In the thrust bearing of an electric cylinder, a retainer holds the outer rings of a preloaded pair against a shoulder and takes 900 N when the rod pulls. The rings are 26 mm across outside and 21 mm inside at the front. Their front face lies 1 mm below a flat floor with four M3 threads, 8.5 mm deep, on a 34 mm circle. The pocket above that floor is 42 mm across, and other parts come down to 9 mm from the floor. A 14 mm collar and the 15 mm inner ring turn inside and mustn't be touched. We make 500 cylinders a year, each with one.

The clamping force must reach the outer rings whatever their exact width, so the retainer mustn't rest on the floor. A spigot 1.8 mm long reaches down to rings that lie 1 mm deep. With rings of full width that leaves a gap of 0.8 mm under the plate, and the four screws pull on the rings alone. But rings made for pairing may each be 0.25 mm narrow, 0.5 mm for the two. The gap is then still 0.3 mm, where a spigot of 1.3 mm would let the plate rest on the floor and leave them 0.2 mm loose.

The spigot is 25.9 mm across, so it enters the bearing's seat freely. The 21 mm bore matches the rings and clears the turning collar by 3.5 mm.

Since the plate bridges that gap, it is C45 steel, 3 mm thick, turned from bar, drilled in a jig and blackened. Each M3 screw takes 225 N of the pull. At 41 mm across, the plate drops into the pocket with 0.5 mm all round. Plate, gap and screw heads stand up to 6.8 mm high, within the 9 mm.

The model, in CadQuery:

```python
"""Bearing retainer. z = 0 is the plate's underside, not the pocket's floor, and +z points down to the rings."""

import cadquery as cq

EDGE = 0.5  # lead-in and edge break
CLEARANCE = {2: 2.4, 3: 3.4, 4: 4.5, 5: 5.5, 6: 6.6}
BEARING_D = 26
OUTER_RING_BORE = 21
RETAINER_D = 41
RETAINER_T = 3
RETAINER_SPIGOT = 1.8  # 1 down to the rings, and a gap of 0.3 even when the pair is 0.5 narrow
RETAINER_CIRCLE = 34
RETAINER_M = 3

spigot = (
    cq.Workplane("XY")
    .circle((BEARING_D - 0.1) / 2)
    .circle(OUTER_RING_BORE / 2)
    .extrude(RETAINER_SPIGOT)
)

retainer = (
    cq.Workplane("XY")
    .circle(RETAINER_D / 2)
    .circle(OUTER_RING_BORE / 2)
    .extrude(-RETAINER_T)
    .faces(">Z")
    .edges(cq.selectors.RadiusNthSelector(-1))
    .chamfer(EDGE)
    .union(spigot)
    .faces("<Z or >Z")
    .edges()
    .chamfer(0.3)
    .polarArray(RETAINER_CIRCLE / 2, 45, 360, 4)
    .hole(CLEARANCE[RETAINER_M])
)

result = retainer
```
